A rope winch has a carriage that travels up and down to lay the rope on its drum. This part guides the carriage, and also holds the winch's two decks apart.

- Datum: upper face of the lower deck. The upper deck's underside is 146 mm above it.
- The decks are 8 mm (lower) and 10 mm (upper) thick, each with a reamed 9 mm through hole on the part's axis.
- The carriage runs on two PTFE-lined bushes of 12.06 mm bore, 10 mm long, their middles 35 mm apart.
- Usual load from the carriage: 290 N sideways and 16 Nm of tilt. When a brake slips: 0.93 kN and 50 Nm.
- Damp air, some dust, no grease.
- 40 a year.

The part is a slide and a spacer in one, so I turn it from 14 mm drawn 6061 bar and leave it 12 mm thick all the way between the decks.

- Shoulders 146 mm apart set the deck spacing. Spigots of 8.98 mm enter the reamed holes and place the rod.
- Each spigot is 6.5 mm long, shorter than either deck is thick, so an M8 nut clamps the deck and never bottoms on the spigot. Both ends have the same 15 mm stud.
- With a slipping brake, taken as pinned at both ends, side load and tilt give 34 and 25 Nm, together 42 Nm. On 170 mm³ that is about 250 MPa, just under the alloy's yield of about 275. The clamped shoulders help, but a thinner rod would bend.
- Hard anodising gives the dry bushes a hard face to run on and keeps damp off. A layer of 40 µm adds about 0.04 mm to each diameter, so I turn the slide to 11.96 mm and the spigots to 8.94 mm, which end at 12.00 and 8.98. The threads are masked, or the nuts would jam.

CAD program (CadQuery, mm):

```python
"""Guide rod."""

import math
import cadquery as cq

LOW_Z = -58
LOW_T = 8
UP_Z, UP_T = 96, 10
LOW_TOP = LOW_Z + LOW_T
ROD_D = 12
ROD_SPIGOT = 9
ROD_STUD = 15
PITCH = {2.5: 0.45, 3: 0.5, 4: 0.7, 5: 0.8, 6: 1, 8: 1.25}


def relief(m):
    return max(2 * PITCH[m], 2)


def stud(m, root, tip):
    """The outline of a threaded end from its shoulder to its tip: relief, thread and lead-in."""
    s, pitch = math.copysign(1, tip - root), PITCH[m]
    core, start = m / 2 - 0.75 * pitch, root + s * relief(m)
    return [(core, root), (core, start), (m / 2, start), (m / 2, tip - s * 0.7 * pitch), (m / 2 - 0.7 * pitch, tip), (0, tip)]


ROD_L = UP_Z - LOW_TOP
ROD_ENDS = (1.5 - LOW_T, ROD_L + UP_T - 3.5)  # both spigots are alike


def make_guide_rod():
    low, high = ROD_ENDS
    r, s = ROD_D / 2, ROD_SPIGOT / 2 - 0.01
    points = [*stud(8, low, low - ROD_STUD)[::-1], (4, low), (s, low + 0.5), (s, 0), (r - 0.5, 0), (r, 0.5),
              (r, ROD_L - 0.5), (r - 0.5, ROD_L), (s, ROD_L), (s, high - 0.5), (4, high), *stud(8, high, high + ROD_STUD)]
    return cq.Workplane("XZ").polyline(points).close().revolve(360, (0, 0, 0), (0, 1, 0))


result = make_guide_rod()
```
